Each end of a mass flow controller needs a quarter-inch male face-seal connection, 2,000 a year in all, for oxygen with ozone at up to 3 bar absolute and a leak under 1e-9 scc/s of helium. Measured from the end face of a 316L block, which it joins for life at a socket 10 mm in diameter and 2 mm deep, the sealing bead's tip stands 23.9 mm out, on a 7.85 mm circle around a 4.6 mm bore; the 9/16-18 thread starts 4.8 mm behind the tip, after a 12.2 mm nose, and also takes a push-on cap 14.2 mm deep. At the outlet a nozzle's 8.5 mm head stands in the socket, up to 1 mm below the face, and the pipe's nut is tightened while a spanner holds this part.

A weld is the joint that seals for life here, so the fitting is 316L like the block. It is turned from sawn hexagon bar, which supplies the 15.9 mm spanner flats without milling. The flats begin 15.7 mm behind the bead's tip, clear of the cap.

A lip 0.4 mm long and 9.95 mm in diameter centres the fitting in its socket and stays 0.6 mm short of the nozzle. A 45° flare, from 9.2 mm down to the 4.6 mm bore, thins the lip's edge to under 0.4 mm, so it melts into the weld and leaves no crevice. The 14 mm neck gives the weld 2 mm of wall outside the socket.

The bead stands 0.4 mm above the nose's face, so that it alone meets the pipe's gasket. A relief 3.15 mm wide lets the threading tool run out before the hexagon. The finished part is electropolished for oxygen service.

The part in CadQuery (millimetres):

```python
"""Fitting."""

from math import cos, radians, tan
import cadquery as cq

LENGTH = 76.2
FACE_TO_FACE = 124
EDGE = 0.3
SOCKET_D = 10
FITTING_L, FITTING_BORE = (FACE_TO_FACE - LENGTH) / 2, 4.6
SPIGOT_L, FLARE_D, FLARE_L = 0.4, 9.2, 2.3  # a thin lip centres it and melts into the weld, which leaves no crevice
THREAD_D, THREAD_CHAMFER = 14.29, 0.8
RELIEF_W = 3.15
NOSE_D = 12.2
BEAD_D, BEAD_H, BEAD_R = 7.85, 0.4, 0.8
NECK_D, HEX_AF, HEX_H = 14, 15.875, 2.8
HEX_TOP, NOSE_Z = FITTING_L - 15.7, FITTING_L - 4.8  # thread, nose and bead lie under the cap
SEAM = 0.05


def turned(*points):
    """A solid of revolution about Z from (radius, height) points."""
    return cq.Workplane("XZ").polyline(points).close().revolve(360, (0, 0, 0), (0, 1, 0))


neck, face, middle = HEX_TOP - HEX_H, FITTING_L - BEAD_H, HEX_TOP - HEX_H / 2
crest = HEX_AF - EDGE + HEX_H / tan(radians(30))

hexagon = turned(
    (0, neck),
    ((HEX_AF - EDGE) / 2, neck),
    (crest / 2, middle),
    ((HEX_AF - EDGE) / 2, HEX_TOP),
    (0, HEX_TOP),
).intersect(cq.Workplane("XY").polygon(6, HEX_AF / cos(radians(30))).extrude(FITTING_L))

body = turned(
    (0, -SPIGOT_L),
    ((SOCKET_D - SEAM) / 2, -SPIGOT_L),
    ((SOCKET_D - SEAM) / 2, 0),
    (NECK_D / 2, 0),
    (NECK_D / 2, middle),
    (NOSE_D / 2, middle),
    (NOSE_D / 2, HEX_TOP + RELIEF_W),
    (THREAD_D / 2, HEX_TOP + RELIEF_W),
    (THREAD_D / 2, NOSE_Z - THREAD_CHAMFER),
    (THREAD_D / 2 - THREAD_CHAMFER, NOSE_Z),
    (NOSE_D / 2, NOSE_Z),
    (NOSE_D / 2, face - EDGE),
    (NOSE_D / 2 - EDGE, face),
    (0, face),
)

bead = (
    cq.Workplane("XZ")
    .moveTo(BEAD_D / 2, FITTING_L - BEAD_R)
    .circle(BEAD_R)
    .revolve(360, (0, 0, 0), (0, 1, 0))
)

bore = turned(
    (0, -SPIGOT_L),
    (FLARE_D / 2, -SPIGOT_L),
    (FITTING_BORE / 2, FLARE_L - SPIGOT_L),
    (FITTING_BORE / 2, FITTING_L),
    (0, FITTING_L),
)

result = body.union(hexagon).union(bead).cut(bore)
```
